A cable conduit rises from the top of a robot's column. This piece holds its fitting on the column's 6 mm top plate. Datum: the fitting's axis and the plate's upper face; y points rearwards.

- The fitting has an M40 x 1.5 thread, 10 mm long, under a 44 mm shoulder.
- The plate has M4 threads at (±30, 4) and (±20, 21) mm.
- An upright wall stands at y = 30 mm.
- The robot's arm swings past from 3 mm above the plate. Its tail corner comes within 39.5 mm of the axis in front. At the ends of its crash travel its flanks come within 24.4 mm, on bearings 45° to either side of the front.
- Somebody may pull the conduit with 100 N, 50 mm above the shoulder.
- Indoors, in view; 500 a year.

A round flange with a threaded bore is a turning job, in 6061-T6 aluminium. It is 11 mm thick, so the fitting's 10 mm thread engages fully and stays off the plate.

The outside is 77 mm, cut back by three flats: one 29.5 mm behind the axis for the wall, and two at 24 mm, 45° either side of the front, for the arm's flanks. These two meet 34 mm in front of the axis, over 5 mm clear of the arm's tail corner. The front flats leave 4 mm of metal outside the thread.

The M4 heads sit in counterbores 5.5 mm deep, below the top face. A 100 N pull acts 61 mm above the plate, so 6.1 N m. If the disc tips over its rear flat, the front pair of screws carries about 6,100 x 25.5 / (2 x (25.5² + 8.5²)) = 108 N each, little for M4.

The top edge has a 1 mm bevel where it is still round. The flats cut the bevel away, so their edges are broken by tumbling before the disc is painted.

The model, in FreeCAD:

```python
"""Riser disc."""

import FreeCAD as App
import Part
from FreeCAD import Vector


def both_sides(*points):
    return [(side * x, y) for x, y in points for side in (1, -1)]


CLEAR = {3: 3.4, 4: 4.5, 5: 5.5, 6: 6.6, 8: 9}
COUNTERBORE = {3: 6.5, 4: 8, 5: 9.5, 6: 11, 8: 14}
FITTING_THREAD = 40
DISC_D = 77
DISC_SINK = 5.5
RISER_T, RISER_BOLTS = 11, both_sides((30, 4), (20, 21))
RISER_FLATS = [(180, 29.5), (45, 24), (-45, 24)]  # bearing from the front, and reach: they clear the upright wall, and the arm's flanks at the ends of its crash travel


def above(points, z):
    """Places on a face that looks up."""
    return [Vector(x, y, z) for x, y in points]


def drilled(shape, places, d, depth):
    return shape.cut([Part.makeCylinder(d / 2, depth, place, Vector(0, 0, -1)) for place in places])


def counterbored(shape, places, size, through, sunk):
    shape = drilled(shape, places, CLEAR[size], through)
    return drilled(shape, places, COUNTERBORE[size], sunk)


def half_section(points):
    """A turned profile from (diameter, z) corners."""
    corners = [Vector(d / 2, 0, z) for d, z in points]
    return Part.Face(Part.makePolygon(corners + corners[:1]))


RISER_PROFILE = [(FITTING_THREAD, 0), (DISC_D, 0), (DISC_D, RISER_T - 1), (DISC_D - 2, RISER_T), (FITTING_THREAD, RISER_T)]

disc = half_section(RISER_PROFILE).revolve(Vector(0, 0, 0), Vector(0, 0, 1), 360)
for bearing, reach in RISER_FLATS:
    waste = Part.makeBox(2 * DISC_D, DISC_D, RISER_T + 2, Vector(-DISC_D, -reach - DISC_D, -1))
    waste.rotate(Vector(0, 0, 0), Vector(0, 0, 1), bearing)
    disc = disc.cut(waste)
disc = counterbored(disc, above(RISER_BOLTS, RISER_T), 4, RISER_T, DISC_SINK)

result = disc.removeSplitter()
Part.show(result)
```
